Hoses for a moving spray gun run in a drag chain. Its moving end needs an outrigger from the lift's gun holder. Take x = 0 at the chain's middle and z = 0 at the middle of its end bracket.

The holder's flat side face, where the outrigger starts and is welded on, is at x = 278. The chain's end bracket is 96 mm wide and 45 mm high, and bolts flat against your part with M5 screws on an 86 × 22 mm pattern. An earth wire comes up inside the chain and ends in a ring terminal under an M5 screw at x = 28, z = 11.

Chain and hoses weigh up to 5 kg and are shaken at 3 m/s². A snagged hose may tug the chain's end 100 N forward. There is one per machine, so 150 a year.

With one flat joint at each end, a plain length of flat bar is enough. It is S235, 45 × 8 mm, sawn to 332 mm and drilled.

Standing on edge, the bar hardly feels the chain: 5 × 12.8 = 64 N at 278 mm gives under 7 N/mm². The forward tug bends it across its thin side, and that sets the 8 mm: 100 × 278 / 480 = 58 N/mm², with a deflection of about 2 mm.

The 45 mm height matches the chain's bracket, and leaves 11.5 mm from hole centre to edge. The free end runs 6 mm past the chain. Four 5.5 mm holes take the bracket's pattern. The earth terminal gets its own M5 thread in the bar, between the chain's side plates, so the wire never leaves the chain's shelter.

The part in build123d (millimetres):

```python
"""Left chain bar, drawn lying flat: y here is the brief's z, and the chain bolts on the face at z = 8."""

import math
from build123d import *

CLEAR = {3: 3.4, 4: 4.5, 5: 5.5, 6: 6.6, 8: 9, 10: 11}
ARM_X = 164
HOLDER_T = 12
LINK_W = 96
END_BOLTS = (86, 22)
BAR_H = 45
BAR_T = 8
BAR_OVER = 6
CHAINS = {"left": dict(x=-454, links=49, middle=30.25, span=34, ramp=17), "right": dict(x=378, links=50, middle=31, span=28, ramp=12)}
BOND_X, BOND_UP = CHAINS["left"]["x"] + 28, 11  # the carriage's earth wire runs in the left chain
BAR_ROOT = ARM_X + HOLDER_T


def outline(points, plane=Plane.XY):
    """A polygon; a third number rounds that corner."""
    with BuildSketch() as sketch:
        turn = sum(a[0] * b[1] - a[1] * b[0] for a, b in zip(points, [*points[1:], points[0]]))
        Polygon(*[p[:2] for p in (points if turn > 0 else points[::-1])], align=None)
        for p in points:
            if len(p) > 2 and p[2]:
                fillet(sketch.vertices().sort_by_distance((p[0], p[1], 0))[0], p[2])
    return plane * sketch.sketch


def window(x0, x1, y0, y1, radius=0, plane=Plane.XY):
    return outline([(x0, y0, radius), (x1, y0, radius), (x1, y1, radius), (x0, y1, radius)], plane)


side = "left"

x = CHAINS[side]["x"]
with BuildPart() as p:
    extrude(window(*sorted((math.copysign(BAR_ROOT, x) - x, math.copysign(LINK_W / 2 + BAR_OVER, x))), -BAR_H / 2, BAR_H / 2), BAR_T)
    with GridLocations(*END_BOLTS, 2, 2):
        Hole(CLEAR[5] / 2)
    if side == "left":
        with Locations((BOND_X - x, BOND_UP)):
            Hole(5 / 2)

result = p.part
```
